A drawer cabinet of 1 mm stainless sheet hangs between two uprights on four hollow adjusting screws. The wall is too thin to hold them, so each needs a threaded seat on the inside of the wall.

- The adjusting screw is M14 x 1 and passes through a 15 mm hole in the wall. A lock nut, 17 across flats, tightens against the seat.
- The seat carries about 420 N in the plane of the wall, applied 11 mm outward of the wall's inner face, when the cart crosses a sill.
- A clamping bolt runs through the hollow screw and does not pull on the seat.
- A post on the same wall begins 41 mm behind the hole's centre.
- It stays in place for the cabinet's life, and may get damp from cleaning.
- Four per cart, 2,000 a year.

Three turns of thread is what I want for a screw that is set once and then locked. At 1 mm pitch that means a plate 3 mm thick. The wall alone would give one turn.

The plate is 60 x 26 mm. Its 26 mm height seats the lock nut, which measures just under 20 across its corners. The length leaves 23 mm of flat metal on each side of the thread for spot welds. Those two weld areas also take the tilt of 420 N x 11 mm = 4.6 N m and spread it into the thin wall. Half the length is 30 mm, which stays 11 clear of the post.

It is 304 like the wall, so it welds to it directly and needs no coating. The shape is a flat blank with 3 mm corners, laser-cut, then drilled and tapped in a jig. No bend is needed.

CAD program (build123d, mm):

```python
"""Hanger. It is welded inside the wall, and tapped for an adjusting screw."""

from math import radians, sin, tan
from build123d import *

HANGER = (60, 26, 3)
ADJUSTER_D = 14


def outline(points):
    """A flat face through corners (x, y) or (x, y, radius)."""
    spans = []
    for before, corner, after in zip(points[-1:] + points[:-1], points, points[1:] + points[:1]):
        tip, radius = Vector(corner[:2]), corner[2] if len(corner) > 2 else 0
        back, on = (Vector(before[:2]) - tip).normalized(), (Vector(after[:2]) - tip).normalized()
        half = radians(back.get_angle(on)) / 2
        spans.append((tip + back * radius / tan(half), tip + (back + on).normalized() * radius * (1 / sin(half) - 1), tip + on * radius / tan(half)) if radius else (tip,))
    edges = []
    for span, following in zip(spans, spans[1:] + spans[:1]):
        if len(span) > 1:
            edges.append(Edge.make_three_point_arc(*span))
        if (following[0] - span[-1]).length > 1e-6:
            edges.append(Edge.make_line(span[-1], following[0]))
    face = Face(Wire(edges))
    return face if face.normal_at().Z > 0 else -face


def oblong(width, length, radius, x=0, y=0):
    return outline([(x + a * width / 2, y + b * length / 2, radius) for a, b in ((1, 1), (-1, 1), (-1, -1), (1, -1))])


with BuildPart() as hanger:
    extrude(oblong(*HANGER[:2], 3), amount=HANGER[2])
    Hole(ADJUSTER_D / 2)

result = hanger.part
```
